Two ball bearings, 20 × 42 × 12, carry each crank shaft of a laboratory shaker. Their outer rings sit against shoulders in the housing, so that 57 mm is left between the bearings. An M6 bolt in the shaft's end pulls the whole stack of inner rings together, with up to about 7 kN. This part goes between the two inner rings and must carry that pull, so that it doesn't go through the balls.

The shaft measures 20.01 there. The inner rings are 27 across outside, and the housing's bore is 36. The part turns with the shaft at up to 500 rpm, behind sealed bearings. Three go into each shaker, 1,800 a year.

This is a plain sleeve, faced and parted off from aluminium tube. Only its length matters: 57 mm, equal to the distance between the housing's shoulders, with square ends. If it were short, the bolt would load the balls against each other.

The bore is 20.6, which slides over the 20.01 journal without needing a fit. The outside is 25.4, so that the ends bear on the inner rings and stay 0.8 inside their edge, clear of the seals. The wall is 2.4 mm and its section 173 mm². At 7 kN that is 40 MPa, far below the alloy's yield, so steel would add nothing here.

CAD program (FreeCAD, mm):

```python
"""Bearing spacer."""

import FreeCAD as App
import Part
from FreeCAD import Vector

MAIN_BEARING = (20, 42, 12, 27)
HOUSING_Z = (-16, 65)
JOURNAL = HOUSING_Z[1] - HOUSING_Z[0]
BEARING_SPACER = (20.6, 25.4, JOURNAL - 2 * MAIN_BEARING[2])  # bore, outside, length


def make_ring(bore, outside, high):
    return Part.makeCylinder(outside / 2, high).cut(Part.makeCylinder(bore / 2, high))


result = make_ring(*BEARING_SPACER)
Part.show(result)
```
